- Job: one of four columns that raise the load deck of a delivery robot by 45 mm. Datum: the column's foot, on its axis, z up.
- A flanged bronze nut drives it from below: flange 32 mm across under the foot, body 18 mm across and 20 long going up inside. The body has a flat between z 6 and 14. Nut and column must not turn on each other.
- The 12 mm lead screw passes through the nut and reaches z 70 with the deck down.
- A plain acetal bush guides the column: bore 25.4, 60 long, from z 45 to 105 with the deck down.
- The deck's underside lies at z 193. The deck is 6 mm thick, with a countersunk 6.6 mm hole on the axis.
- Load: 200 N down, 400 N if the load sits off centre; 40 N sideways at the top while driving with the deck down.
- Dry, indoors. 6,000 a year.

The bush and the nut leave little choice of diameter. 25 mm runs in the 25.4 bore with 0.4 play, and leaves a 3.5 mm wall round the nut, enough for an M3 set screw that bears on the nut's flat at z 10.

I turn it from 6061 bar, 193 long. The foot is bored 18 mm across and 21 deep for the nut, then drilled 13 mm to a depth of 73, so the lead screw has 3 mm left above its end. Above that the bar stays solid, and an M6 thread 13 deep takes the deck's screw.

Stresses are low. At the nut's seat, 400 N on 236 mm2 is 1.7 MPa. Where the column leaves the bush, 40 N x 88 mm on a section modulus of 1,534 mm3 is 2.3 MPa. Steel would only add weight. Black anodising gives the aluminium a harder face to slide in the acetal.

The model, in build123d:

```python
"""Column. The nut sits in its foot, locked by a set screw on a flat; the lead screw rises inside it."""

import math
from build123d import *

PITCH = {3: 0.5, 4: 0.7, 5: 0.8, 6: 1, 10: 1.5}
BREAK = 0.5
MAIN_Z = 103
MAIN_T = 5
MAIN_TOP = MAIN_Z + MAIN_T
BEARING = (8, 22, 7)  # 608, and the thrust bearing F8-22M
BEARING_Z = MAIN_TOP + 9
BLOCK_WEB = 3
THRUST_Z = BEARING_Z + BEARING[2] + BLOCK_WEB
PULLEY_Z = THRUST_Z + BEARING[2]
PULLEY_LENGTH = 19
NUT_Z, NUT_FLANGE, NUT_BODY = PULLEY_Z + PULLEY_LENGTH, (32, 5), (18, 20)
COLUMN_Z, COLUMN_D, COLUMN_BORE = NUT_Z + NUT_FLANGE[1], 25, (13, 73)
FLOOR_Z = 357
DECK_T = 6
DECK_Z = FLOOR_Z - DECK_T


def tan(degrees):
    return math.tan(math.radians(degrees))


def facing(origin, way, across=None):
    """A place whose Z points the given way."""
    return Plane(origin, x_dir=across, z_dir=way).location


def rod(d, start, way, length):
    return Solid.make_cylinder(d / 2, length, Plane(start, z_dir=way))


def revolved(points):
    """A round body about Z, from (radius, height) corners."""
    with BuildPart() as body:
        with BuildSketch(Plane.XZ):
            Polygon(*points, align=None)
        revolve(axis=Axis.Z)
    return body.part


def stepped(steps, start=0, edge=BREAK):
    """The contour of a stepped shaft from its (diameter, length) steps, with each outer edge broken. A step with a third size tapers to that diameter."""
    points, z = [(0, start)], start
    for k, (d, length, *end) in enumerate(steps):
        last = end[0] if end else d
        before, after = steps[k - 1][-1 if len(steps[k - 1]) > 2 else 0] if k else 0, steps[k + 1][0] if k + 1 < len(steps) else 0
        points += [(d / 2 - edge, z), (d / 2, z + edge)] if d > before and not end else [(d / 2, z)] * (d != before)
        z += length
        points += [(last / 2, z - edge), (last / 2 - edge, z)] if last > after and not end else [(last / 2, z)]
    return points + [(0, z)]


def drill_depth(size, depth):
    return math.ceil(depth + 3 * PITCH[size])


def drilled(d, depth, mouth=(0, 0, 0), way=(0, 0, 1)):
    """A blind hole that ends in the drill's point."""
    return facing(mouth, way) * revolved([(0, 0), (d / 2, 0), (d / 2, depth), (0, depth + d / 2 / tan(59))])


def tapped(size, depth, mouth, way):
    """A blind tapped hole, with the tap drill's run-out."""
    return drilled(round(size - PITCH[size], 1), drill_depth(size, depth), mouth, way).fuse(rod(size, mouth, way, depth))


def thread_depth(size):
    return 2 * size + 1


COLUMN_LENGTH, COLUMN_PIN_Z = DECK_Z - COLUMN_Z, 10

seat = NUT_BODY[0] / 2
with BuildPart() as column:
    add(revolved(stepped([(COLUMN_D, COLUMN_LENGTH)])))
    add([drilled(*COLUMN_BORE), revolved([(0, 0), (seat + BREAK, 0), (seat, BREAK), (seat, NUT_BODY[1] + 1), (0, NUT_BODY[1] + 1)])], mode=Mode.SUBTRACT)
    add([tapped(6, thread_depth(6), (0, 0, COLUMN_LENGTH), (0, 0, -1)), rod(3, (0, 0, COLUMN_PIN_Z), (1, 0, 0), COLUMN_D)], mode=Mode.SUBTRACT)

result = column.part
```
